This part holds a floor robot's bristle roller and leads its dirt to the bin. Datum: roller axis and robot's midline; x right, y rearward, z toward the floor.

- Roller: 42 mm across, put in from the floor side.
- Right: gearcase face at x = 79, with an 11.4 mm boss on the axis. Its lid's two screw ears lie at x = 87.5, (y, z) = (-9.7, -29.6) and (-30.4, -6.5).
- Left: bearing block, 14 wide, x = -86 to -77, dropped in.
- Bin: inlet 64 x 11.2, z = -18 to -6.8; gasket face at y = 34.5. The bin's wall at y = 36.5 needs a rest at x = 57, z = 7.
- Guard: barbs 9.2 wide at x = -42 and 40 catch at z = 6.5; front tabs 12 wide at x = -50 and 48. Its lip's four screw posts, 4.2 mm across, stand at y = 26.5, 40.7 apart and centred on x = -1, and reach in to z = 4.
- Chassis posts: (-78, -30), (30, -30), (-97, 24), (86, 24), faces at z = 3.
- Jam torque 0.18 N m; suction 0.8 kPa.
- 100,000 a year.

One moulding can hold the roller, its drive and the air passage in line, so I make it a single ABS tray, open toward the floor. The roller runs in a half-round channel of 22.3 mm radius. That leaves 1.3 mm to the bristles, close enough to carry dirt round to the port.

The main pull is toward the floor. One slide from the rear forms the port, the two latch windows and the small pad that the bin rests on. The passage widens rearward by 1 degree a side, so that slide draws out. A second slide forms the right end: a 2.2 mm plate with an 11.6 mm hole that centres the gearcase, and two pillars for its screws.

At the left, ribs guide the bearing block and carry it from below. Behind the channel a pocket leaves room for the guard's latches and its lip's screw posts, and notches in front take its tabs. Four ears, 2 mm thick, sit on the chassis posts. The channel's wall is 3 mm, but thins to 1.6 beside the pocket; the rear wall is 1.8.

The part in FreeCAD (millimetres):

```python
"""Roller housing. The brief's datum, on the roller's axis, lies at y = 32, z = 55 here; the axes point the same way."""

import math
import FreeCAD as App
import Part
from FreeCAD import Vector

SKIN, WALL, THIN = 3, 2, 1.5  # walls of the large shells, of covers and ears, and of small cases
DRAFT, RIB_DRAFT = 1, 0.6
PILOT = 1.75
CLEAR = 2.5
BOSS = 4.4
SIDES = (1, -1)
BELLY = 66
ROLLER_AT = (32, 55)
GUARD_BAY_X = (-91, 80)
GUARD_Y = (7.6, 64)
MOUTH_X = (-74.7, 72.7)
GUARD_MID = -1
LATCH_X = 41
CHAMBER_R, HOUSING_T, HOUSING_Y, SHELF_Z = 22.3, SKIN, 66.5, 50
PORT_X, PORT_Z = 32, (37, 48.2)
HOUSING_EARS, HOUSING_EAR_Z = [(-78, 2), (30, 2), (-97, 56), (86, 56)], 58
DRIVE_ANGLE = 222
DRIVE_X = 79
DRIVE_SEAM = 8.5
DRIVE_EARS = [(27, 15.5), (27, -15.5)]
BLOCK_X, BLOCK_W, TAB_X = (-86, -77), 14, 49
BIN_PAD_AT, BIN_PAD_SIZE = (57, 62), (5, 6)  # x and z of the pad behind the housing, which keeps the bin from tipping
BIN_Y = 68.5
LID_RIM = 27.5
X_AXIS = Vector(1, 0, 0)


def polar(r, angle, at=(0, 0)):
    return at[0] + r * math.cos(math.radians(angle)), at[1] + r * math.sin(math.radians(angle))


def tan(angle):
    return math.tan(math.radians(angle))


def rect(x0, x1, y0, y1, z, r=0):
    """The wire of a rectangle at height z; r rounds its corners."""
    if not r:
        return Part.makePolygon([Vector(x0, y0, z), Vector(x1, y0, z), Vector(x1, y1, z), Vector(x0, y1, z), Vector(x0, y0, z)])
    centres = [(x1 - r, y0 + r), (x1 - r, y1 - r), (x0 + r, y1 - r), (x0 + r, y0 + r)]
    arcs = [[Vector(*polar(r, 90 * i - 90 + turn, at), z) for turn in (0, 45, 90)] for i, at in enumerate(centres)]
    edges = []
    for arc, following in zip(arcs, arcs[1:] + arcs[:1]):
        edges += [Part.Arc(*arc).toShape(), Part.LineSegment(arc[2], following[0]).toShape()]
    return Part.Wire(edges)


def slot(a, b, width, z):
    """The wire of a bar with round ends about the points a and b, at height z."""
    angle = math.degrees(math.atan2(b[1] - a[1], b[0] - a[0]))
    p = lambda at, turn: Vector(*polar(width / 2, angle + turn, at), z)
    return Part.Wire([Part.LineSegment(p(a, -90), p(b, -90)).toShape(), Part.Arc(p(b, -90), p(b, 0), p(b, 90)).toShape(),
                      Part.LineSegment(p(b, 90), p(a, 90)).toShape(), Part.Arc(p(a, 90), p(a, 180), p(a, 270)).toShape()])


def prism(points, x0, x1):
    """A polygon of (y, z) points extruded from x0 to x1."""
    face = Part.Face(Part.makePolygon([Vector(x0, *p) for p in [*points, points[0]]]))
    return face.extrude(Vector(x1 - x0, 0, 0))


def block(x0, x1, y0, y1, z0, z1, draft=0, r=0):
    """A block from z0 to z1; it narrows on the way by draft."""
    if not draft:
        return Part.makeBox(x1 - x0, y1 - y0, z1 - z0, Vector(x0, y0, z0))
    d = abs(z1 - z0) * tan(draft)
    return Part.makeLoft([rect(x0, x1, y0, y1, z0, r), rect(x0 + d, x1 - d, y0 + d, y1 - d, z1, r - d if r else 0)], True, True)


def bar(a, b, width, z0, z1, draft):
    """A bar with round ends from z0 to z1; it narrows on the way by draft."""
    return Part.makeLoft([slot(a, b, width, z0), slot(a, b, width - 2 * abs(z1 - z0) * tan(draft), z1)], True, True)


def upright(shape):
    """The shape turned about the x axis, so that its y points up and its z to the front."""
    return shape.rotated(Vector(0, 0, 0), X_AXIS, 90)


def peg(at, d, root, tip):
    """A round post along x, d across at its tip."""
    h = tip - root
    return Part.makeCone(d / 2 + h * tan(RIB_DRAFT), d / 2, h, Vector(root, *at), X_AXIS)


def rib(a, b, root, tip, t=1.2):
    return bar(a, b, t, tip, root, -RIB_DRAFT)


def pilot(at, mouth, floor, d=PILOT):
    """The cored hole of a thread-forming screw or a bush, with its lead-in."""
    way = math.copysign(1, floor - mouth)
    profile = [(0, mouth - way * 0.3), (d / 2 + 0.35, mouth - way * 0.3), (d / 2 + 0.35, mouth), (d / 2, mouth + way * 0.4),
               (d / 2 - abs(floor - mouth) * tan(0.52), floor), (0, floor)]
    face = Part.Face(Part.makePolygon([Vector(x, at[0] + r, at[1]) for r, x in [*profile, profile[0]]]))
    return face.revolve(Vector(0, *at), X_AXIS, 360)


HOUSING_X = (GUARD_BAY_X[0] + 0.8, DRIVE_X)
HOUSING_TOP, WALL_Y = BELLY - SKIN - 0.1, HOUSING_Y - 1.8
LATCHES, TABS = [GUARD_MID + s * LATCH_X for s in SIDES], [GUARD_MID + s * TAB_X for s in SIDES]


def channel(r, x0, x1, top):
    (y, z), lean = ROLLER_AT, (top - ROLLER_AT[1]) * tan(RIB_DRAFT)
    a, b = Vector(x0, y - r, z), Vector(x0, y + r, z)
    sides = Part.makePolygon([b, Vector(x0, y + r + lean, top), Vector(x0, y - r - lean, top), a])
    wire = Part.Wire([Part.Arc(a, Vector(x0, y, z - r), b).toShape(), *sides.Edges])
    return Part.Face(wire).extrude(Vector(x1 - x0, 0, 0))


def drive_ear_places():
    return [polar(v, DRIVE_ANGLE + 90, polar(u, DRIVE_ANGLE, ROLLER_AT)) for u, v in DRIVE_EARS]


def housing_ear(at):
    end = (min(max(at[0], HOUSING_X[0] - 2), HOUSING_X[1] + 2), max(at[1], ROLLER_AT[0] - CHAMBER_R - HOUSING_T - 2))
    return bar(at, end, 7, HOUSING_EAR_Z, HOUSING_EAR_Z - WALL, 2)


def latch_windows():
    return [upright(block(x - 5, x + 5, 58, 61.7, -HOUSING_Y - 1, 0.3 - WALL_Y, 2)) for x in LATCHES]


def dirt_port(y0, y1):
    """The passage from the roller to the bin, which widens toward the bin."""
    return upright(block(-PORT_X, PORT_X, PORT_Z[0], PORT_Z[1], -y1, -y0, DRAFT, 1.5))


(x0, x1), (y, z), t = HOUSING_X, ROLLER_AT, HOUSING_T
ears = drive_ear_places()

housing = channel(CHAMBER_R + t, x0 - 1, x1 + 1, BELLY)
housing = housing.fuse(block(x0 - 1, x1 + 1, y, HOUSING_Y - 0.3, SHELF_Z - t, BELLY)).removeSplitter()
housing = housing.fuse(prism([(HOUSING_Y, LID_RIM + 0.3), (HOUSING_Y, BELLY), (WALL_Y, BELLY), (WALL_Y - 0.3, SHELF_Z),
                              (WALL_Y + 0.2, LID_RIM + 0.3)], x0 - 1, x1 + 1)).removeSplitter()
housing = housing.fuse(block(-PORT_X - t - 0.2, PORT_X + t + 0.2, y + 8, HOUSING_Y - 0.3, SHELF_Z - 1, PORT_Z[0] - t, DRAFT)).removeSplitter()
housing = housing.common(block(x0, x1, 0, 80, BELLY, 10, RIB_DRAFT)).removeSplitter()

plate = prism([ears[0], (y + 6, z - CHAMBER_R - 1), (y, z), (y - CHAMBER_R - 1, z), ears[1], (14, 40)], x1 - 2.2, x1)
plate = plate.multiFuse([Part.makeCylinder(3.2, 2.2, Vector(x1 - 2.2, *at), X_AXIS) for at in ears]).removeSplitter()
housing = housing.fuse(plate).removeSplitter()
housing = housing.multiFuse([peg(at, BOSS, x1 - 1, x1 + DRIVE_SEAM) for at in ears]).removeSplitter()

(pad_x, pad_z), (pad_w, pad_h) = BIN_PAD_AT, BIN_PAD_SIZE
housing = housing.fuse(upright(block(pad_x - pad_w / 2, pad_x + pad_w / 2, pad_z - pad_h / 2, pad_z + pad_h / 2,
                                     0.5 - HOUSING_Y, 0.2 - BIN_Y, 2))).removeSplitter()
housing = housing.multiFuse([housing_ear(at) for at in HOUSING_EARS]).removeSplitter()

chamber = channel(CHAMBER_R, x0, x1, BELLY + 1)
housing = housing.cut(chamber.common(block(MOUTH_X[0] - 0.5, x1 - 2.2, 0, 80, BELLY + 1, 10, RIB_DRAFT))).removeSplitter()
housing = housing.cut(chamber.common(block(x0 + THIN, BLOCK_X[1] + 0.4, 0, 80, BELLY + 1, 10, RIB_DRAFT))).removeSplitter()
housing = housing.cut(block(x0 + THIN, x1 - 2.2, y + CHAMBER_R + 1.6, WALL_Y, BELLY + 1, SHELF_Z, RIB_DRAFT)).removeSplitter()

# guides of the bearing block
housing = housing.multiFuse([rib((BLOCK_X[0] - 3, y + s * (BLOCK_W / 2 + 1)), (BLOCK_X[1] + 0.8, y + s * (BLOCK_W / 2 + 1)),
                                 z - CHAMBER_R + 0.6, HOUSING_TOP) for s in SIDES]).removeSplitter()
housing = housing.multiFuse([rib((BLOCK_X[0] - 3, y), (BLOCK_X[1] + 0.8, y), z - CHAMBER_R - 0.5, z - 6),
                             *[rib((BLOCK_X[0] - 3, y + s * 4), (BLOCK_X[0] - 0.9, y + s * 4), z - CHAMBER_R - 0.3, z + 2)
                               for s in SIDES]]).removeSplitter()

housing = housing.cut([block(x0 + THIN, x1 - 2.2, 0, WALL_Y - 0.5, HOUSING_TOP, BELLY + 1),
                       block(x0 - 1, x1 + 1, 0, GUARD_Y[0] + 1.5, HOUSING_TOP, BELLY + 1)]).removeSplitter()
housing = housing.cut(block(MOUTH_X[0] - 0.5, x1 - 2.2, y, WALL_Y - 0.5, HOUSING_TOP - 1.1, BELLY + 1)).removeSplitter()
housing = housing.cut([channel(4.4, BLOCK_X[1] - 1, MOUTH_X[0] + 1, BELLY),
                       *[block(x - 7, x + 7, 0, y - 10, BELLY, HOUSING_TOP - 3, 2) for x in TABS]]).removeSplitter()
housing = housing.cut([dirt_port(y + 8, HOUSING_Y + 1), *latch_windows()]).removeSplitter()
housing = housing.cut([Part.makeCylinder(11.6 / 2, 4, Vector(x1 - 3, y, z), X_AXIS),
                       *[pilot(at, x1 + DRIVE_SEAM, x1 - 0.5) for at in ears]]).removeSplitter()
housing = housing.cut([Part.makeCylinder(CLEAR / 2, 4, Vector(*at, HOUSING_EAR_Z - 3)) for at in HOUSING_EARS]).removeSplitter()

result = housing
Part.show(result)
```
